Eight legs hold up the base of a moving table that carries foam blocks through a cutting machine. We need the upright itself; its end plates exist.

Heights are from the floor. The lower plate is 80 x 80 x 16 mm with 8 mm corners, and its upper face is at 75 mm. The M16 stud of a levelling foot comes up through its middle and stands out above it. The upper plate has its underside at 485 mm. Its four M6 screws hold it to the base, a welded frame, and sit at ±14 mm one way and ±58 mm the other, with 10 mm heads below the plate. Both plates are welded on.

Reckon with 2 kN down on one leg and 250 N sideways at its top. Sway shows in the cut, so keep it below 0.1 mm. Dry workshop. That makes 1,920 legs a year.

The plates set the length at 485 - 75 = 410 mm. The stud needs a free middle, so the leg is a tube, and a square one of 80 mm with 8 mm corners sits flush on the lower plate. Its wall is 40 mm from the middle, which leaves 13 mm to the screw heads at ±58 mm.

I choose a 4 mm wall in S235. The second moment of area is (80⁴ - 72⁴) / 12 = 1.17 million mm⁴, or 1.11 million with the round corners. The levelling foot can tip, so the base's frame has to hold the leg upright from above, and the lever of the 250 N runs from the floor: 485 mm. That bends the leg by 250 x 485³ / (3 x 206,000 x 1.11 million) = 0.04 mm. The stud, taken as bare 14 mm steel over the 59 mm from the floor to the plate, adds at most 250 x 59³ / (3 x 206,000 x 1,890) = 0.04 mm, so the sway stays below 0.1 mm. Bending stress is about 4.4 MPa and the weight adds under 2. The plate's outline, not strength, asks for this size.

Two square saw cuts finish it. At this number, a stock section with no holes or notches is the least work, and either end may go up.

The part in build123d (millimetres):

```python
"""Leg."""

from collections import namedtuple
from build123d import *

MID = Align.CENTER
MAX = Align.MAX
DOWN = (MID, MID, MAX)
CUT = Mode.SUBTRACT
PITCH = {3: 0.5, 4: 0.7, 5: 0.8, 6: 1, 8: 1.25, 10: 1.5, 12: 1.75, 14: 2, 16: 2}


def pitch_of(holes):
    return holes.pitch or PITCH[holes.d]


def pilot_of(holes):
    """Diameter and depth of the drill that goes ahead of a tap or reamer."""
    if holes.kind == "tap":
        return round(holes.d - pitch_of(holes) + 0.01, 1), holes.depth + 3 * pitch_of(holes)
    return round(holes.d - 0.2, 1), holes.depth + 1


Tube = namedtuple("Tube", "w h wall r length")
LEG = Tube(80, 80, 4, 8, 410)


def facing(point, out):
    """A place whose z axis points out of a face."""
    return Plane(origin=point, z_dir=out).location


def drill(*sets):
    """Cuts sets of holes into the part that is being built."""
    for holes in sets:
        with Locations(*[facing(point, holes.out) for point in holes.points]):
            Cylinder(holes.d / 2, holes.depth, align=DOWN, mode=CUT)
            if holes.kind in ("tap", "ream") and not holes.through:
                d, depth = pilot_of(holes)
                Cylinder(d / 2, depth, align=DOWN, mode=CUT)
            if holes.head:
                Cylinder(holes.head[0] / 2, holes.head[1], align=DOWN, mode=CUT)
            if holes.sink:
                Cone(holes.d / 2, holes.sink / 2, (holes.sink - holes.d) / 2, align=DOWN, mode=CUT)


def tube(size, *holes, edge=0):
    """A length of rectangular hollow section along x, centred; ends that stay open are chamfered inside and out."""
    with BuildPart() as piece:
        with BuildSketch(Plane.YZ):
            RectangleRounded(size.w, size.h, size.r)
            RectangleRounded(size.w - 2 * size.wall, size.h - 2 * size.wall, size.r - size.wall, mode=CUT)
        extrude(amount=size.length / 2, both=True)
        if edge:
            chamfer(piece.edges().filter_by(Plane.YZ), edge)
        drill(*holes)
    return piece.part


result = tube(LEG)
```
